This frame carries a drone's camera between its roll and pitch motors; 20,000 a year.

Datum: where both axes cross; x along pitch, y rearward, z up.

- Camera: a barrel 22 mm across, x −10 to 4.3. Its snout, 10.4 mm across at x −2.7, reaches 12.5 mm from the axis. It pitches 90° down and 30° up, and needs a hard stop beyond.
- Pitch motor: 15 mm across; its fixed face is at x 10.8, with a 5 mm spigot and M1.6 threads at z ±4.5. Its lead enters at y 5.4, with a plug that passes a 3 mm hole.
- Roll motor: face at y 16.7, 5 mm spigot, two M1.6 threads 4.5 mm from the axis at any angle.
- A separate bearing cheek joins at x −11.2, with screws at y 15.1, z ±4.2.
- A cap with a 17 mm bore covers the pitch motor's end.
- Stay within 18 mm of the roll axis.
- Motor torque: 8 mN·m at most.

Both motors must stay square to each other, and small screws need metal threads. At 20,000 a year a die casting in aluminium gives this shape with little machining; milling the deep motor cup each time would cost more. It is then drilled, tapped and painted. The back's rear face, where the roll motor seats, runs 22.5 mm along x, the die's pull. Without draft it would drag there; with the 1.2° of the back's other walls it would fall 0.47 mm out of square. A slide in the die therefore forms this face and draws rearward, so the face needs no draft and stays square. The slide makes the die dearer, but spares milling the seat on each yoke.

A cup about 19 mm across surrounds the pitch motor, which sits on a 2 mm floor. The floor stands out as a 16.9 mm boss that centres the cap. The back is a bar 3.2 mm thick, over 2 mm clear of the barrel. Its end takes two M1.6 threads for the cheek.

The roll motor's screws are turned to 55°, where a driver passes between cup and stops. Their heads are sunk and leave 2 mm of metal.

Two lips on the back lie just outside the barrel but in the snout's path, and stop it at 120° of pitch either way. Two 3 mm holes pass the pitch motor's plug.

The part in build123d (millimetres):

```python
"""Gimbal yoke."""

import functools
import math
from build123d import *

def both_sides(points):
    return [(way * x, y) for x, y in points for way in (1, -1)]


WALL = 1.2  # of the cap
DRAFT = 1
CLEAR = 1.9
HEAD_ROOM = 3.4
TAP_DEPTH = 4.4  # of the M1.6 threads in the castings
PLUG_HOLE = 3
BARREL_X = (-10, 4.3)
CHEEK_X = (-15.2, -11.2)
HOUSING_R = 9.7
HOUSING_X = (4.7, 11.3)
CAP_X = 15.3
BACK_Y, BACK_HALF = (13.5, 16.7), 7
PITCH_STOP = (-5, 10.2, 5.9)
ROLL_CLOCK = 55
TORQUE_D = 15
TORQUE_H = 6.5
TORQUE_PCD = 9
TORQUE_PILOT = 5
FLANGE_T = 2
TORQUE_LEAD = 5.4
ARM_SCREWS = [(sum(BACK_Y) / 2, way * 4.2) for way in (1, -1)]  # in (Y, Z)


def rise(angle):
    return math.tan(math.radians(angle))


def polar(centre, radius, angle):
    return (centre[0] + radius * math.cos(math.radians(angle)), centre[1] + radius * math.sin(math.radians(angle)))


def face(points, plane=Plane.XY):
    """A flat polygon whose normal is its plane's."""
    turn = sum(a[0] * b[1] - a[1] * b[0] for a, b in zip(points, [*points[1:], points[0]]))
    return plane * Face(Wire.make_polygon([(*p, 0) for p in (points if turn > 0 else points[::-1])]))


def peg(at, root, tip, d, draft=DRAFT):
    """A boss, or the core pin of a hole, along Z: d across at its tip, and wider toward its root by the draft."""
    high = abs(tip - root)
    on = Plane((*at, root), z_dir=(0, 0, tip - root))
    return Solid.make_cone(d / 2 + high * rise(draft), d / 2, high, on) if draft else Solid.make_cylinder(d / 2, high, on)


def rod(start, end, d):
    way = Vector(end) - Vector(start)
    return Solid.make_cylinder(d / 2, way.length, Plane(start, z_dir=way))


def with_mirror(shapes, plane=Plane.XZ):
    return [copy for shape in shapes for copy in (shape, shape.mirror(plane))]


TORQUE_HOLES = both_sides([(TORQUE_PCD / 2, 0)])
ROLL_HOLES = [polar((0, 0), radius, ROLL_CLOCK) for radius, _ in TORQUE_HOLES]  # in (X, Z)
PITCH_SEAT = BARREL_X[1] + TORQUE_H


def across(root, tip, d, draft=0, at=(0, 0)):
    """A peg along X, at (Y, Z)."""
    return peg((-at[1], at[0]), root, tip, d, draft).moved(Rot(0, 90, 0))


@functools.cache
def yoke_casting():
    inner, outer = HOUSING_X
    lean = (outer - CHEEK_X[1]) * rise(1.2)
    section = lambda x, front, half: face([(front, -half), (BACK_Y[1], -half), (BACK_Y[1], half), (front, half)], Plane.YZ.offset(x)).outer_wire()
    lip = lambda x, more: face([(PITCH_STOP[1] - more, PITCH_STOP[2] - more), (BACK_Y[0] + 1, PITCH_STOP[2] - more), (BACK_Y[0] + 1, BACK_HALF + (x - CHEEK_X[1]) * rise(1.2)), (PITCH_STOP[1] - more, BACK_HALF + (x - CHEEK_X[1]) * rise(1.2))], Plane.YZ.offset(x)).outer_wire()
    with BuildPart() as yoke:
        add(across(outer, inner, 2 * HOUSING_R - 0.4, 1.8))
        add(Solid.make_loft([section(outer, BACK_Y[0] - lean, BACK_HALF + lean), section(CHEEK_X[1], BACK_Y[0], BACK_HALF)], ruled=True))  # a slide that draws rearward forms the rear face, which has no draft, so that the roll motor seats square
        add(Solid.make_loft([section(outer, 0, BACK_HALF + lean), section(outer - 2.5, 0, BACK_HALF + lean - 2.5 * rise(1.2))], ruled=True))
        add(with_mirror([Solid.make_loft([lip(outer, (outer - PITCH_STOP[0]) * rise(1.2)), lip(PITCH_STOP[0], 0)], ruled=True)], Plane.XY))  # the snout meets these lips at 120 degrees of pitch
        add(across(outer - 0.5, PITCH_SEAT + FLANGE_T, 2 * (HOUSING_R - WALL) - 0.1))
        add(across(inner - 0.1, PITCH_SEAT, TORQUE_D + 0.5, 3.5), mode=Mode.SUBTRACT)
        add(across(0, CAP_X, TORQUE_PILOT + 0.1), mode=Mode.SUBTRACT)
    return yoke.part


YOKE_FLEX = (11.4, 0)  # in (Y, Z): where the pitch motor's lead passes the yoke's arm

with BuildPart() as yoke:
    add(yoke_casting())
    add([across(PITCH_SEAT - 1, CAP_X, CLEAR, 0, (0, z)) for z, _ in TORQUE_HOLES] + [across(CHEEK_X[1] - 1, CHEEK_X[1] + TAP_DEPTH + 0.2, 1.6, 0, at) for at in ARM_SCREWS], mode=Mode.SUBTRACT)
    add([rod((x, BACK_Y[0] - 1, z), (x, BACK_Y[1] + 1, z), d) for x, z, d in ((0, 0, TORQUE_PILOT + 0.1), *((*at, CLEAR) for at in ROLL_HOLES))], mode=Mode.SUBTRACT)
    add([rod((x, BACK_Y[0] - 1, z), (x, BACK_Y[1] - FLANGE_T, z), HEAD_ROOM) for x, z in ROLL_HOLES], mode=Mode.SUBTRACT)
    add([across(HOUSING_X[1] - 3, HOUSING_X[1] + 1, PLUG_HOLE, 0, YOKE_FLEX), across(PITCH_SEAT - 1, CAP_X, PLUG_HOLE, 0, (TORQUE_LEAD, 0))], mode=Mode.SUBTRACT)

result = yoke.part
```
